A linear actuator stands upright beside a 4 mm aluminium plate and lifts the robot's camera. Its foot is pinned. Higher up, a U-bolt of 5 mm rod draws its tube toward the plate, and the legs pass through the plate 37 mm apart.

The tube is a thin aluminium extrusion, 32 mm wide along the plate, with 6 mm corner radii and a groove 1.5 mm wide down the flat side that faces the plate. Its flat side stays 8 mm from the plate, as the pinned foot dictates. Fill that gap so that the U-bolt can be tightened without bending the plate or denting the tube. A side knock on the camera puts about 200 N through this point, in either direction. One a year.

The gap sets the thickness at 8 mm. A solid block of that size lets the U-bolt's pull go straight from the tube into the plate, so neither is bent.

The tube's corners leave a flat only 20 mm wide, and the groove takes 1.5 mm of it. With the pad 18 mm high, that gives 333 mm² of contact, so a 200 N knock presses with less than 1 MPa.

The pad is 56 mm long. It takes in both of the U-bolt's legs, with 6.5 mm of metal beyond each hole, and therefore can't slip out if the nuts work loose. The holes are 6 mm for the 5 mm rod, which forgives a slightly uneven bend.

Aluminium 6061 is softer than steel, so it is less likely to mark the tube. The outline is laser cut. The holes are narrower than the plate is thick, so they are drilled.

The part in OpenSCAD (millimetres):

```openscad
// Mast pad.

$fn = 96;

rod_d = 5;
mast_at = [-201, 91.5, 131];
mast_tube = [32, 30];
mast_plate_y = 114.5;
u_bolt_half = (mast_tube[0] + rod_d) / 2;
mast_pad = [56, 18, mast_plate_y - mast_at[1] - mast_tube[1] / 2];
mast_pad_hole = 6;
corner_r = 4;
eps = 0.01;

module pad() {
    difference() {
        linear_extrude(mast_pad[2])
            offset(r = corner_r)
                square([mast_pad[0] - 2 * corner_r, mast_pad[1] - 2 * corner_r], center = true);
        for (x = [-u_bolt_half, u_bolt_half])
            translate([x, 0, -eps])
                cylinder(d = mast_pad_hole, h = mast_pad[2] + 2 * eps);
    }
}

pad();
```
